A user lays a knife on this rest and lets its edge trail on an abrasive belt that runs away from them. Datum: the pivot screw's axis, at the frame's left face.

- Two M5 screws hold the rest to the frame: the pivot, and one 13 mm from it, toward the user and 15° below level. Spacers, 11 mm across, keep the rest 3 mm off the frame.
- The belt lies from 10.5 to 40.5 mm to the right. Its surface is nearly level, 12.4 mm above the pivot, and sinks 0.4 mm under work.
- The table slopes down toward the rear, at any angle from 20° to 40°, and is locked with one key.
- The gap to the belt stays below 2 mm at every angle, without touching.
- 100 N down, over the middle of the belt.
- Sparks and grit. 3,000 a year.

The rest can be held on one side only, so it is an angle: a leg beside the frame and a table across the belt, laser cut from 2.5 mm S235 and folded once. It is powder coated.

The leg has a 5.3 mm hole for the pivot and a curved slot of 13 mm radius for the second screw. The slot sweeps 30° and stops the table at 15° and 45°. Both screws clamp it.

The table is 35 mm deep and reaches past the belt's far edge. At full thickness its rear edge would dip into the belt at 25°. It is therefore ground from below, at 15°, to a 0.5 mm edge. The gap is then 0.7 to 1.3 mm, and at most 1.6 mm when work presses the belt down.

In the table, bending is worst where the bevel starts, 26 mm from the load. Counting only the 27.5 mm of full thickness, 100 × 26 / 28.7 mm³ = 91 MPa, against a yield of 235 MPa.

The part in CadQuery (millimetres):

```python
"""Work rest, drawn with its table level. The origin is on the pivot's axis at the leg's left face, 5.5 mm left of the frame's left face."""

from math import cos, radians, sin, tan
import cadquery as cq

PLATE = 2.5
BEND_R = 2
REST_L, REST_W, REST_TOP, REST_BACK, REST_NOSE = 56.5, 35, 12.5, -6.5, 1
REST_BORE, REST_EYE, REST_ANGLES, STOP_R, STOP_ANGLE = 5.3, 5.5, (15, 45), 13, 195
BEVEL, BEVEL_LAND, BEVEL_X = 15, 0.5, 5  # the nose is ground thin from below and stays about 1 above the belt


def polar(radius, angle):
    return radius * cos(radians(angle)), radius * sin(radians(angle))


def curved_slot(radius, start, sweep, width):
    inner, outer, end = radius - width / 2, radius + width / 2, start + sweep
    return (
        cq.Workplane("YZ")
        .moveTo(*polar(inner, start))
        .threePointArc(polar(inner, start + sweep / 2), polar(inner, end))
        .tangentArcPoint(polar(outer, end), relative=False)
        .threePointArc(polar(outer, start + sweep / 2), polar(outer, start))
        .tangentArcPoint(polar(inner, start), relative=False)
        .close()
    )


def make_rest_blank():
    """Table with a leg that is clamped to the frame at its pivot and through a curved slot, which limits its angle."""
    front, shoulder = REST_BACK - REST_W, REST_EYE
    first, last = (STOP_ANGLE + a for a in REST_ANGLES)
    rim = [polar(STOP_R + REST_EYE + 1, a) for a in (first, last + 12)]
    leg = (
        cq.Workplane("YZ")
        .polyline([(front, shoulder), (front, REST_NOSE), *rim, (REST_EYE, -REST_EYE), (REST_EYE, shoulder)])
        .close()
        .extrude(PLATE)
        .edges("|X and (not <Y)")
        .fillet(4)
        .cut(cq.Workplane("YZ").circle(REST_BORE / 2).extrude(PLATE))
        .cut(curved_slot(STOP_R, first, last - first, REST_BORE).extrude(PLATE))
    )
    table = (
        cq.Workplane("XZ", origin=(0, REST_BACK, 0))
        .moveTo(0, shoulder)
        .lineTo(0, REST_TOP - PLATE - BEND_R)
        .tangentArcPoint((PLATE + BEND_R, PLATE + BEND_R))
        .lineTo(REST_L, REST_TOP)
        .lineTo(REST_L, REST_TOP - PLATE)
        .lineTo(PLATE + BEND_R, REST_TOP - PLATE)
        .tangentArcPoint((-BEND_R, -BEND_R))
        .lineTo(PLATE, shoulder)
        .close()
        .extrude(REST_W)
        .edges("|Z and >X")
        .fillet(1)
    )
    return leg.union(table)


rise = PLATE - BEVEL_LAND
bevel = (
    cq.Workplane("YZ", origin=(BEVEL_X, REST_BACK, REST_TOP - PLATE))
    .polyline([(0, 0), (0, rise), (-rise / tan(radians(BEVEL)), 0)])
    .close()
    .extrude(REST_L)
)

result = make_rest_blank().cut(bevel)
```
